One finger must open the lid of a pool cleaner, and the lid must click shut by itself and stay shut under a 50 N pull. All sizes are from the pivot axis: the lid has two open-topped cradles for it, 5.2 mm wide, from 27.3 to 30.3 mm either side of the middle; the fixed catch is 44 mm wide, its underside 40 mm below, running from a wall 2.5 mm ahead to an edge 6.5 mm ahead. A coil spring 6 mm across and 10 mm long as fitted stands 13 mm behind the axis on a floor 4.5 mm below it, round a 4 mm stop peg whose top is 0.5 mm below the axis; the gap for the latch is 73 mm wide, and the lid's surface lies 11 mm above the axis, falling to 4 mm at 18 mm ahead. A blue cap, held by two screws from below once the latch is in, covers it from 8 mm ahead of the axis to the rear; it shuts the cradles 2.7 mm above the axis, and its middle post stops the latch's tail 8 mm above the axis and 13 mm behind it. Pool water and 30,000 a year complete the picture.

Pivot, hook, finger plate and spring arm make one acetal moulding: it is springy, slides well on the catch and does not rust. The chlorine in pool water slowly makes its surface brittle, so the latch is a wear part; the cap's two screws give access to change it.

The hook laps the catch by 3.4 mm. A swing of 8° moves it 40.3 × sin 8° = 5.6 mm, enough to clear. Its bearing face is square to the line from the pivot, so the lid's pull has almost no lever to open it. Each 5 mm pivot stub takes 25 N at 2.1 mm from its cheek, or about 4 MPa.

The finger lifts a land at the lid's surface; below it a bowed paddle, 3 mm thick, swings its foot forward and takes the hook off. Five sloping ribs under the hook ride over the catch when the lid is pressed down.

Behind the pivot, a ribbed tail rests on the spring, which pushes the hook home. A peg under the tail meets the lid's peg at 8°, so the spring is not crushed.

The model, in CadQuery:

```python
"""Latch, drawn in its place in the robot: X runs across, ahead is -Y, and the pivot axis lies at Y -132, Z 251. A finger lifts the land over the bowed paddle, whose foot swings forward and takes the hook off the catch; five sloping ribs under the hook let the lid click shut."""

from math import radians, sqrt, tan
import cadquery as cq

DRAFT = tan(radians(1))
LOW_DRAFT = tan(radians(0.6))  # ribs, bores and deep hidden walls
SIDES = (1, -1)  # left (+X) and right
DOME_Y = 30
DOME_Z = 290.5
DOME_ALONG = 480
DOME_ACROSS = 320
POCKET_Z = 244
CHEEK_Y = -145
LATCH_Y, LATCH_Z, LATCH_CHEEK, LATCH_SWING = -132, 251, 25.2, 8
LAND_PLAN = [(32, -152), (36.4, -141.8)]
PADDLE_Y, PADDLE_T, PADDLE_BOW = -142.2, 3, 125  # the middle of its foot, its thickness there, and the radius to which it is bowed
PADDLE_FACE = [(30.5, 198), (34.5, 220), (35.5, 265)]
CATCH_Y, CATCH_Z, CATCH_HALF, CATCH_LAP = -136.8, 211, 20, 3.4
LATCH_RIBS, HOOK_RIBS = (-14, -5, 5, 14), [k * (CATCH_HALF - 1) / 2 for k in range(-2, 3)]
SPRING_Y = -119
SPRING_FITTED = 10
TAIL_Z = POCKET_Z + 2.5 + SPRING_FITTED  # underside of the latch's tail


def both_sides(half):
    """The whole outline from its +X half."""
    return [*half, *((-x, y) for x, y in half[::-1])]


def prism(points, z0, z1, plane="YZ"):
    """An outline drawn from z0 to z1 along the plane's normal."""
    return cq.Workplane(plane).workplane(offset=z0).polyline(points).close().extrude(z1 - z0)


def block(x0, x1, y0, y1, z0, z1):
    return cq.Workplane("XY", origin=(x0, y0, z0)).box(x1 - x0, y1 - y0, z1 - z0, centered=False)


def blade(x, y, z0, z1, thickness, draft):
    """A lengthwise wall that narrows from z0 to z1."""
    less = 2 * draft * abs(z1 - z0)
    return (
        cq.Workplane("XY", origin=(x, y, z0))
        .rect(thickness, 40)
        .workplane(offset=z1 - z0)
        .rect(thickness - less, 40 - less)
        .loft(ruled=True)
    )


def post(y, z0, z1, radius, draft):
    """A round post on the middle plane, with the given radius at its lower end z0; with draft it is wider at z1."""
    cone = cq.Solid.makeCone(radius, radius + draft * (z1 - z0), z1 - z0, cq.Vector(0, y, z0), cq.Vector(0, 0, 1))
    return cq.Workplane(obj=cone).rotate((0, y, 0), (0, y, 1), -90)


def dome_z(y, inset=0):
    return DOME_Z - DOME_ALONG + sqrt((DOME_ALONG - inset) ** 2 - (y - DOME_Y) ** 2)


def dome(inset):
    """All that lies under the lid's window, which is a barrel about a lengthwise axis."""
    axis_z = DOME_Z - DOME_ACROSS
    a, m, b = ((y, dome_z(y, inset)) for y in (-215, DOME_Y, 200))
    return (
        cq.Workplane("YZ")
        .moveTo(*a)
        .threePointArc(m, b)
        .lineTo(b[0], axis_z)
        .lineTo(a[0], axis_z)
        .close()
        .revolve(100, (0, axis_z, 0), (1, axis_z, 0))
        .rotate((0, 0, axis_z), (0, 1, axis_z), -50)
    )


def catch_face(y, gap=0):
    """The latch bears square to the line from its pivot."""
    return CATCH_Z + gap - (y - CATCH_Y) * (LATCH_Y - CATCH_Y) / (LATCH_Z - CATCH_Z)


def paddle_bow(behind, draft):
    """All that lies ahead of the paddle's hollow face, or of a face this far behind it."""
    return post(PADDLE_Y - PADDLE_BOW, PADDLE_FACE[0][1] - 1, 270, PADDLE_BOW + behind, draft)


def paddle_back():
    """Here the paddle is of even thickness: between its cheeks, and under them."""
    inner, step = LATCH_CHEEK - 1.5, LATCH_Z - 3
    return prism(both_sides([(45, PADDLE_FACE[0][1] - 1), (45, step), (inner, step), (inner, 270)]), 155, -300, "XZ")


window = dome(0)
land_plan = (
    prism(both_sides(LAND_PLAN), 240, 270, "XY")
    .edges("|Z and <Y").fillet(3)
    .edges("|Z and >Y").fillet(1.2)
)
under_land = dome(1.4).union(land_plan.intersect(window))
back, root = PADDLE_Y + PADDLE_T, paddle_bow(PADDLE_T / 2, -DRAFT)
face = (
    prism(both_sides(PADDLE_FACE), 130, 160, "XZ")
    .edges("|Y and <Z").fillet(9)
    .edges(cq.selectors.BoxSelector((-40, -170, 219), (40, -120, 221))).fillet(60)
)

# the paddle, which stays clear under the blue cap; the neck that carries the land; and a gusset at each end
latch = paddle_bow(PADDLE_T, LOW_DRAFT).cut(paddle_bow(0, -DRAFT)).intersect(face).intersect(under_land)
latch = latch.cut(paddle_back().cut(paddle_bow(PADDLE_T + 0.05, -DRAFT)))
latch = latch.union(
    root.intersect(block(-32, 32, CHEEK_Y - 1.4, back, 240, 270)).intersect(under_land.cut(dome(3.6)))
)
latch = latch.union(
    block(-LATCH_CHEEK, LATCH_CHEEK, CHEEK_Y, LAND_PLAN[1][1], LATCH_Z - 3, 270).intersect(window).cut(root)
)
land = land_plan.intersect(dome(-2.6)).faces(">Z").edges().fillet(0.9)
latch = latch.union(land.cut(dome(0.4)))
gusset = [(CHEEK_Y - 1, 247), (back, 247), (back, 258), (-150, 258), (-150, 252.5)]
for s in SIDES:
    latch = latch.union(
        prism(gusset, -40, 40)
        .intersect(blade(s * 30.8, -145, 258, 242, 2.2, DRAFT))
        .intersect(window)
        .intersect(root)
    )

# the hook
tip = CATCH_Y + CATCH_LAP / 2
ledge = [
    (PADDLE_Y - 3, CATCH_Z - 2),
    (tip, catch_face(tip, -1.6)),
    (tip, catch_face(tip, -0.2)),
    (PADDLE_Y - 3, catch_face(PADDLE_Y - 3, -0.2)),
]
slope = [
    (PADDLE_Y - 3, CATCH_Z - 9),
    (back - 1, CATCH_Z - 9),
    (tip - 0.1, catch_face(tip, -1.4)),
    (PADDLE_Y - 3, CATCH_Z - 1),
]
latch = latch.union(prism(ledge, -CATCH_HALF, CATCH_HALF).cut(root))
for x in HOOK_RIBS:
    latch = latch.union(prism(slope, x - 0.9, x + 0.9).cut(root))

# the bar with the pivot stubs, and the ribbed tail that the spring lifts; its peg stops on the lid's
latch = latch.union(block(-LATCH_CHEEK, LATCH_CHEEK, LATCH_Y - 3, LATCH_Y + 3, LATCH_Z - 1, LATCH_Z + 1.6))
for s in SIDES:
    latch = latch.union(
        cq.Workplane("YZ", origin=(s * LATCH_CHEEK, LATCH_Y, LATCH_Z)).circle(5 / 2).extrude(s * (32 - LATCH_CHEEK))
    )
tail = [
    (LATCH_Y + 2, LATCH_Z - 1),
    (LATCH_Y + 4, LATCH_Z - 1),
    (SPRING_Y - 4.5, TAIL_Z),
    (SPRING_Y + 3.8, TAIL_Z),
    (SPRING_Y + 3.8, TAIL_Z + 2.5),
    (SPRING_Y - 5.8, TAIL_Z + 2.5),
    (LATCH_Y + 2, LATCH_Z + 1.6),
]
latch = latch.union(prism(tail, -16, 16))
peg_z = POCKET_Z + 6.5 + (SPRING_Y - LATCH_Y + 2) * tan(radians(LATCH_SWING))
latch = latch.union(post(SPRING_Y, peg_z, TAIL_Z + 1, 4 / 2, DRAFT))
spine = [
    (PADDLE_Y, LATCH_Z - 2),
    (LATCH_Y + 3, LATCH_Z - 0.5),
    (SPRING_Y - 5, TAIL_Z + 1),
    (SPRING_Y + 3, TAIL_Z + 2),
    (SPRING_Y - 6, TAIL_Z + 4.5),
    (PADDLE_Y, LATCH_Z + 5.5),
]
for x in LATCH_RIBS:
    latch = latch.union(
        prism(spine, x - 2, x + 2).intersect(blade(x, -130, LATCH_Z - 2, 265, 2.4, LOW_DRAFT)).cut(root)
    )

# two cheeks tie the stubs to the paddle
cheek = [
    (PADDLE_Y - 4, LATCH_Z - 3),
    (LATCH_Y + 3, LATCH_Z - 3),
    (LATCH_Y + 3, LATCH_Z + 3),
    (LATCH_Y - 4, LATCH_Z + 5.5),
    (PADDLE_Y - 4, LATCH_Z + 2.5),
]
for s in SIDES:
    latch = latch.union(prism(cheek, s * (LATCH_CHEEK - 1.5), s * (LATCH_CHEEK + 1.5)).cut(root))

result = latch
```
